A warehouse robot's two chassis sections hinge on two 20 mm pins, and this part holds one pin in the main frame. Measured outward from the frame wall's inner face, it sits in a 36.3 mm hole through the 8 mm wall, and in another through an 8 mm cheek plate from 62 to 70 mm, both of weldable steel. A swinging arm's bush flange begins at 78.5 mm, and a lift shaft's bush flange ends 0.5 mm inside the datum. The arm loads the pin with up to 4 kN at 102 mm. The pin has a groove 17 mm in diameter and 6.5 wide at 40 mm, by which it must be kept from sliding. The pins on both sides must line up. Indoor use; 600 a year.

The two holes call for a 36 mm round, and the plates beside it are weldable steel, so I saw it from S355 tube with a 9 mm wall. Welding will pull it, so the 20 mm bore is finished afterwards, in line with the stub opposite; the tube's 18 mm bore leaves 1 mm a side for that.

It is 78 mm long. It starts flush with the wall's inner face, clear of the lift shaft, and ends 0.5 mm short of the arm's bush flange. The 4 kN acts 32 mm outside the cheek: 128 N m on a section modulus of 4,140 mm³ is about 31 MPa.

An M6 hole through one side, 40 mm from the inner end, takes a set screw that stands in the pin's groove. A 0.5 mm chamfer at the outer end leads the pin in.

The model, in OpenSCAD:

```openscad
// Hinge stub. Its z runs outward from the robot's middle; the frame wall's inner face is z = 150. A set screw holds the hinge pin in its reamed bore.

$fn = 96;

WALL_X = 150;
HINGE_TUBE_L = 44;
HINGE_SCREW_X = 190;
ARM_X = 246;
ARM_T = 12;
ARM_MID = ARM_X + ARM_T / 2;
PIN_D = 20;
PLAY = 0.5;
LEAD = 0.5;
BUSH_WALL = 1.5;
TUBE_D = 36;
STUB_END = ARM_MID - HINGE_TUBE_L / 2 - BUSH_WALL - PLAY;
eps = 0.01;

// A solid of revolution about z from [diameter, z] points.
module turned(points) {
    rotate_extrude()
        polygon([for (p = points) [p[0] / 2, p[1]]]);
}

difference() {
    turned([
        [PIN_D, WALL_X],
        [TUBE_D, WALL_X],
        [TUBE_D, STUB_END],
        [PIN_D + 2 * LEAD, STUB_END],
        [PIN_D, STUB_END - LEAD]
    ]);
    translate([0, 0, HINGE_SCREW_X])
        rotate([0, 90, 0])
            cylinder(r = 3, h = TUBE_D / 2 + eps);
}
```
